A free-running wheel returns each track of a small robot. It has two tyres with the track's guide horns between them. This part is the tyre nearer the frame. Datum: z = 0 lies 14 mm outside the frame's side face, z outward.

- Axle: a fixed M4 screw, on which the part turns. A nut on it ends at z = -9.8 and limits inward travel.
- Track: rolls on a radius of 24 mm, from z = 0.5 outward. The near face of its inner horns is at z = 10.6.
- Outer tyre: its tube, 8.8 mm outside at the foot with a 6.5 mm bore, stands on this part at z = 2.9. The bore is straight for 5 mm. The two must hold together without screws or glue.
- Up to 13 N of track pull and 4 N of weight, at up to 205 rpm.
- Dusty, dry rooms; no oiling.
- 6,000 a year.

The job needs a tyre, a spacer to the nut and a plug for the other tyre, all on one axis. One ABS moulding does all three. The mould parts at the tyre's edge, and a pin from each half forms the bore.

The tyre ends at z = 10, which leaves 0.6 mm to the horns. A 0.5 mm chamfer there leads a stray horn back instead of catching it. The rim and most of the web are about 1.4 mm thick, so they cool evenly.

The sleeve reaches z = -9.5 and stops 0.3 mm from the nut. The bore is 4.2 mm at its narrowest and opens 0.1 mm a side toward each end, so both pins pull out.

The stub is slightly smaller than the tube's bore. Eight small ribs stand out to 6.7 mm and crush by 0.1 mm a side, so the press fit does not depend on an exact diameter. The web also carries a raised ring and three small lugs.

The model, in CadQuery:

```python
"""Idler drum. The wide inner tyre, with the sleeve that spaces it from the axle's nut."""

from math import radians, tan
import cadquery as cq

DRAFT, BLEND = 1, 0.5  # degrees on moulded walls, and the radius of their inside corners
IDLER_R = 24
IDLER_WALL = 1.4
DRUM_W, DRUM_WEB_Z, DRUM_EDGE = 10, 1.5, 0.5
RIDGE_R, RIDGE_H, LUG_R, LUG_D, LUG_H = (8, 9), 0.6, 10, 4, 1  # on the drum's web
SLEEVE_D, SLEEVE_L, AXLE_BORE = 6.5, 9.5, 4.2
BORE_DRAFT = 0.1  # a side, toward each end of the bore
STUB_D, STUB_Z = 6.5, 9.5
HORN_LEAD = 0.5
SEAT_L = 5
PRESS, CRUSH_RIBS, CRUSH_RIB_D, RIB_ROOT_PLAY = 0.2, 8, 0.8, 0.1  # only the stub's ribs are tight


def lean(length):
    """What a wall of this length loses to draft."""
    return length * tan(radians(DRAFT))


def turned(*points):
    """Revolves an outline of (r, z) about z. A third number rounds that corner."""
    corners = [point[:2] for point in points]
    outline = cq.Sketch().polygon(corners + corners[:1])
    for r, z, radius in [point for point in points if len(point) == 3]:
        outline.reset().vertices(cq.NearestToPointSelector((r, z, 0))).fillet(radius)
    return cq.Workplane("XZ").placeSketch(outline.reset()).revolve(360, (0, 0, 0), (0, 1, 0))


def crush_ribs(bore, z0, z1):
    """Round ribs that a bore of this size flattens."""
    return (
        cq.Workplane("XY", origin=(0, 0, z0))
        .polarArray((bore + PRESS - CRUSH_RIB_D) / 2, 0, 360, CRUSH_RIBS)
        .circle(CRUSH_RIB_D / 2)
        .extrude(z1 - z0)
    )


web, rim_r, bore_r, step = DRUM_WEB_Z + IDLER_WALL, IDLER_R - IDLER_WALL, AXLE_BORE / 2, DRUM_WEB_Z / 2
stub_r = (STUB_D - RIB_ROOT_PLAY) / 2
drum = turned(
    (bore_r, DRUM_EDGE), (bore_r + BORE_DRAFT, -SLEEVE_L), (SLEEVE_D / 2 - BORE_DRAFT, -SLEEVE_L), (SLEEVE_D / 2, DRUM_WEB_Z, BLEND),
    (rim_r - 3, DRUM_WEB_Z, BLEND), (rim_r - 2.5, step), (rim_r - 0.5, step, BLEND), (rim_r, 0), (IDLER_R - DRUM_EDGE, 0), (IDLER_R, DRUM_EDGE),
    (IDLER_R - lean(DRUM_W), DRUM_W - HORN_LEAD), (IDLER_R - lean(DRUM_W) - HORN_LEAD, DRUM_W), (rim_r, DRUM_W), (rim_r - lean(DRUM_W), web, BLEND),
    (stub_r, web, BLEND / 2), (stub_r - lean(STUB_Z - web), STUB_Z), (bore_r + BORE_DRAFT, STUB_Z),
)
drum = drum.union(crush_ribs(STUB_D, web, web + SEAT_L))

ridge = cq.Workplane("XY", origin=(0, 0, DRUM_WEB_Z)).circle(RIDGE_R[1]).circle(RIDGE_R[0]).extrude(-RIDGE_H)
drum = drum.union(ridge)

lugs = cq.Workplane("XY", origin=(0, 0, DRUM_WEB_Z - LUG_H)).polarArray(LUG_R, 90, 360, 3)
drum = drum.union(lugs.circle(LUG_D / 2).extrude(LUG_H))
drum = drum.cut(lugs.circle(LUG_D / 4).extrude(LUG_H))

result = drum
```
